Two sprung round pins, 14.8 mm across, take turns to climb this upright of a jack in steps of 22.2 mm, and each can be drawn back only about 10 mm to leave its seat. Measured from the foot, the pins need seats from 60 to 1,148 mm up, and 12 mm fasteners cross at 36 and 1,194 mm; the sleeves and the foot socket round it are made for an outside of 51 × 22 mm, with guides 28 mm wide that reach in from the wide faces to 4.75 mm from the middle plane. A pin presses down with up to 25 kN, while the 20.7 kN load hangs as far as 140 mm to the side, in the plane of the 51 mm width; 3,000 are needed a year, for use in mud and rain.

The pins' short draw settles the section. Channels 37 mm wide and 7 mm deep leave an 8 mm web, and flanges at the edges where bending needs the metal.

The holes are 16 mm high, 1.2 more than the pin, and 19 wide. That leaves 6.2 mm between them, sheared at 25,000 / (2 × 6.2 × 8) = 252 MPa. The side load adds 2.9 kNm / 7,040 mm³ = 412 MPa in bending at a hole, and about 45 MPa of compression. Structural steel fails both, so I use 42CrMo4 at about 30 HRC, with a yield of at least 650 MPa.

At some 5 kg each, a year's bars weigh 15 t, too little for rolls of their own. The bar is sawn from bright drawn flat, whose outside already fits the sleeves, and the channels and holes are milled. The hole corners are rounded to 5.5 mm. Round 12.5 mm holes near the ends take the fasteners, and the bar ends 25 mm above the upper one.

CAD program (FreeCAD, mm):

```python
"""Bar."""

import math

import FreeCAD as App
import Part
from FreeCAD import Vector

BAR_L, BAR_W, BAR_T, BAR_R = 1219, 51, 22, 2
WEB, CHANNEL_W, CHANNEL_R = 8, 37, 4
PITCH, SLOTS, SLOT_D, SLOT_H, SLOT_R, FIRST_SLOT = 22.2, 50, 19, 16, 5.5, 60
END_HOLE, END_HOLES = 12.5, (36, BAR_L - 25)


def rounded_bar(width, radius, y):
    box = Part.makeBox(width, BAR_T, BAR_L, Vector(-width / 2, y, 0))
    long_edges = [e for e in box.Edges if abs(e.tangentAt(e.FirstParameter).z) > 0.99]
    return box.makeFillet(radius, long_edges)


bar = rounded_bar(BAR_W, BAR_R, -BAR_T / 2)
channels = [rounded_bar(CHANNEL_W, CHANNEL_R, y) for y in (-WEB / 2 - BAR_T, WEB / 2)]
bar = bar.cut(channels)  # milled, not rolled

# Slot outline: a circle with two flats, the corners rounded by SLOT_R
h = SLOT_H / 2
flat_x = math.sqrt((SLOT_D / 2 - SLOT_R) ** 2 - (h - SLOT_R) ** 2)
ratio = (SLOT_D / 2) / (SLOT_D / 2 - SLOT_R)
arc_x, arc_y = flat_x * ratio, (h - SLOT_R) * ratio
# Middle of the corner arc
mid_angle = (math.atan2(arc_y, arc_x) + math.pi / 2) / 2
mid_x = flat_x + SLOT_R * math.cos(mid_angle)
mid_y = h - SLOT_R + SLOT_R * math.sin(mid_angle)
outline = [
    Part.LineSegment(Vector(-flat_x, 0, h), Vector(flat_x, 0, h)),
    Part.Arc(Vector(flat_x, 0, h), Vector(mid_x, 0, mid_y), Vector(arc_x, 0, arc_y)),
    Part.Arc(Vector(arc_x, 0, arc_y), Vector(SLOT_D / 2, 0, 0), Vector(arc_x, 0, -arc_y)),
    Part.Arc(Vector(arc_x, 0, -arc_y), Vector(mid_x, 0, -mid_y), Vector(flat_x, 0, -h)),
    Part.LineSegment(Vector(flat_x, 0, -h), Vector(-flat_x, 0, -h)),
    Part.Arc(Vector(-flat_x, 0, -h), Vector(-mid_x, 0, -mid_y), Vector(-arc_x, 0, -arc_y)),
    Part.Arc(Vector(-arc_x, 0, -arc_y), Vector(-SLOT_D / 2, 0, 0), Vector(-arc_x, 0, arc_y)),
    Part.Arc(Vector(-arc_x, 0, arc_y), Vector(-mid_x, 0, mid_y), Vector(-flat_x, 0, h)),
]
slot = Part.Face(Part.Wire([g.toShape() for g in outline])).extrude(Vector(0, 2 * BAR_T, 0))

openings = [
    slot.translated(Vector(0, -BAR_T, FIRST_SLOT + k * PITCH)) for k in range(SLOTS)
]
openings += [
    Part.makeCylinder(END_HOLE / 2, 2 * BAR_T, Vector(0, -BAR_T, z), Vector(0, 1, 0))
    for z in END_HOLES
]

result = bar.cut(openings)
Part.show(result)
```
